- Forms the large opening on top of a drone's 25-litre spray tank. A gloved hand and arm must get through to wipe the tank.
- Datum: the tank's flat top. The tank is HDPE with a 3 mm wall and a round hole of 225 mm; its mould can't form threads.
- Lid: M235 × 4 inside thread. When shut, that thread lies between 4.5 and 21 mm above the datum.
- The lid seals with a flat foam gasket, squeezed from 3 to 2 mm, on a rim 32 mm above the datum. The lid must be able to go further down as the foam ages.
- The joint with the tank must be tight and stand farm chemicals, sun and 45 °C.
- 300 a year.

HDPE is hard to glue, so the neck is HDPE too and is spin-welded to the tank. It is a UV-stabilised grade, as plain HDPE turns brittle in the sun. At 300 a year a mould of this size with a thread wouldn't pay; the neck is turned and its thread cut on the lathe.

The bore is 221 mm from end to end, wide enough for an arm, with no ledge where liquid could stay. A spigot 225 mm across goes 3 mm into the tank's hole, flush with the inside of the wall. The shoulder above it is the rest of the weld.

The M235 × 4 thread starts at the shoulder and ends 16.6 mm up. It meets the lid's from 4.5 mm on, which gives 12 mm, or three turns. Above it the neck is plain and 229.4 mm across. The lid's thread ends at 21 mm, so the lid can sink as far as the foam lets it before it runs out of thread.

The rim is left 4.2 mm wide for the gasket.

The part in build123d (millimetres):

```python
"""Filler neck."""

from build123d import *

LEAD_IN = 0.5
TANK_WALL = 3
TANK_TOP = 707
NECK_D, NECK_PITCH, NECK_TOP, NECK_MOUTH = 235, 4, 739, 221  # M235 x 4
NECK_SPIGOT = 2  # wall of the spigot that is welded into the tank's hole
GASKET_SQUEEZED = 2
LID_RUN_OUT = 13


def nose(d, pitch, top, run_out):
    """The plain end of a neck. It leaves the thread a turn to spare when the gasket is squeezed."""
    root, end = d / 2 - 0.7 * pitch, top - run_out + GASKET_SQUEEZED - 0.7 * pitch
    return [(root, top), (root, end), (d / 2, end - 0.4 * pitch)]


def neck_section(d, pitch, mouth, length, run_out):
    """The spigot goes into the tank's wall; the thread is at the other end."""
    bore, spigot = mouth / 2, mouth / 2 + NECK_SPIGOT
    return [(bore, length), *nose(d, pitch, length, run_out), (d / 2, 0), (spigot, 0), (spigot, LEAD_IN - TANK_WALL),
            (spigot - LEAD_IN, -TANK_WALL), (bore, -TANK_WALL)]


FILLER_NECK = (NECK_D, NECK_PITCH, NECK_MOUTH, NECK_TOP - TANK_TOP, LID_RUN_OUT)
section = neck_section(*FILLER_NECK)

with BuildPart() as part:
    with BuildSketch(Plane.XZ):
        Polygon(*section, align=None)
    revolve(axis=Axis.Z)

result = part.part
```
